The rear wall of a dredging robot's hull, which floods in use, so it bears no water pressure. Sizes count from the floor's underside, the lower wall's inner face and the middle.

- The inner face must follow the side walls: upright to 117, then forward 51 and up to 129, then forward to 82 and up to about 201. Half widths there are 366, 303 and 242.
- Two oil hoses pass the ledge in grommets (30 holes) at ±182.
- A tether socket M16 sits 150 to the left, 47 high; a drain union M20 sits 150 to the right, 70 high.
- Welded on outside: slurry stays at ±65, bail sockets at ±66, a tether eye, and two coupling brackets. Each takes up to 400 N, the sockets together 1.4 kN. Gussets stand inside at ±66.
- Joined to floor, sides and deck; 40 a year.

Since the hull floods, this wall needs stiffness where things are attached and no more. Stays and bail sockets have gussets behind them, and the coupling brackets spread over wall, ledge and slope, so 2 mm of 5052-H32 is enough and welds well to the other walls.

Wall, ledge and slope are one laser-cut sheet with two bends of 3 mm inner radius, about 77 and 53 degrees. Three separate strips would need two more weld seams, each over 600 long, right where the brackets stand. The bends also stiffen the sheet across its full width.

The sides taper with the levels, so that the ends meet the side walls corner to corner. All openings are round: 30 for the two hose grommets on the ledge, 16.2 for the socket and 20.5 for the drain union. The outer cut edges are broken by 0.3 for hands.

The part in OpenSCAD (millimetres):

```openscad
// Hull tail, drawn in its place on the robot: x to the left, y to the rear, z up.
// The floor's underside lies at z = 380, the lower wall's inner face at y = 944 and the middle at x = 0.

$fn = 96;
eps = 0.01;

SIDES = [1, -1];  // left, right
EDGE_BREAK = 0.3;  // on the open cut edges of the pieces that are too large to tumble

THIN = 2;
HULL_Z = 380;
LEVELS = [HULL_Z, 497, 509, 580];  // floor, top of the walls, foot of the slopes, deck
HULL_HALF = [366, 366, 303, 242];  // inside, at each level
HULL_REAR = [944, 944, 893, 862];
HULL_BEND = 3;
DECK_LOW = 581.5;
TAIL_PATH = [
    [HULL_REAR[0], LEVELS[0]],
    [HULL_REAR[1], LEVELS[1]],
    [HULL_REAR[2], LEVELS[2]],
    [HULL_REAR[3], DECK_LOW - 0.8]
];

HOSE_GROMMET_D = 30;
COUPLING_X = 182;
TETHER_D = 16.2;
DRAIN_D = 20.5;

function reverse(list) = [for (i = [len(list) - 1 : -1 : 0]) list[i]];
function heading(a, b) = atan2(b[1] - a[1], b[0] - a[0]);
function along(angle) = [cos(angle), sin(angle)];
function left(angle) = [-sin(angle), cos(angle)];

// Outline of a flat, its free edges moved inward by cut.
module outline(length, half_a, half_b, cut, first, last) {
    slope = (half_b - half_a) / length;
    side = cut * sqrt(1 + slope * slope);
    low = first ? cut : 0;
    high = length - (last ? cut : 0);
    wa = half_a + slope * low - side;
    wb = half_a + slope * high - side;
    polygon([[-wa, low], [wa, low], [wb, high], [-wb, high]]);
}

// A flat along y with its upper cut edges chamfered.
module flat_sheet(length, half_a, half_b, t, first, last) {
    hull() {
        linear_extrude(t - EDGE_BREAK)
            outline(length, half_a, half_b, 0, first, last);
        linear_extrude(t)
            outline(length, half_a, half_b, EDGE_BREAK, first, last);
    }
}

// A bend that starts at the path point a and turns from one heading to the next.
module bend(a, from, to, t, r, half) {
    turn = to - from;
    way = sign(turn);
    centre = a + left(from) * (turn > 0 ? t + r : -r);
    n = ceil(abs(turn) / 360 * $fn);
    inner = [for (i = [0 : n]) centre - left(from + turn * i / n) * way * r];
    outer = [for (i = [0 : n]) centre - left(from + turn * i / n) * way * (r + t)];
    rotate([90, 0, 90])
        linear_extrude(2 * half, center = true)
            polygon(concat(
                [inner[0] - along(from) * eps],
                inner,
                [inner[n] + along(to) * eps, outer[n] + along(to) * eps],
                reverse(outer),
                [outer[0] - along(from) * eps]
            ));
}

// Flats and bends of a sheet that lies to the left of path [y, z], with inner radius r, and a half width in x at each corner.
// The cut edges of the face away from the path are chamfered.
module folded(path, t, r, halves) {
    last = len(path) - 2;
    angles = [for (k = [0 : last]) heading(path[k], path[k + 1])];
    lengths = [for (k = [0 : last]) norm(path[k + 1] - path[k])];
    turns = [for (k = [0 : last + 1]) k == 0 || k > last ? 0 : angles[k] - angles[k - 1]];
    backs = [for (turn = turns) (r + (turn > 0 ? t : 0)) * tan(abs(turn) / 2)];
    starts = [for (k = [0 : last])
        halves[k] + (halves[k + 1] - halves[k]) * backs[k] / lengths[k]];
    ends = [for (k = [0 : last])
        halves[k + 1] - (halves[k + 1] - halves[k]) * backs[k + 1] / lengths[k]];

    for (k = [0 : last]) {
        a = path[k] + along(angles[k]) * backs[k];
        translate([0, a[0], a[1]])
            rotate([angles[k], 0, 0])
                flat_sheet(lengths[k] - backs[k] - backs[k + 1], starts[k], ends[k], t, k == 0, k == last);
    }
    for (k = [1 : last])
        bend(path[k] - along(angles[k - 1]) * backs[k], angles[k - 1], angles[k],
             t, r, min(ends[k - 1], starts[k]));
}

// Places children on the outer face of a flat, a share of the way up it, with z outward.
module on_tail(x, flat, share) {
    a = TAIL_PATH[flat];
    b = TAIL_PATH[flat + 1];
    p = a + (b - a) * share;
    translate([x, p[0], p[1]])
        rotate([heading(b, a), 0, 0])
            translate([0, 0, THIN])
                children();
}

module through(d) {
    translate([0, 0, -4])
        cylinder(d = d, h = 8);
}

difference() {
    folded(reverse(TAIL_PATH), THIN, HULL_BEND, reverse(HULL_HALF));

    for (s = SIDES)
        on_tail(s * COUPLING_X, 1, 0.48) through(HOSE_GROMMET_D);

    // either side of the slurry outlet
    on_tail(150, 0, 0.4) through(TETHER_D);
    on_tail(-150, 0, 0.6) through(DRAIN_D);
}
```
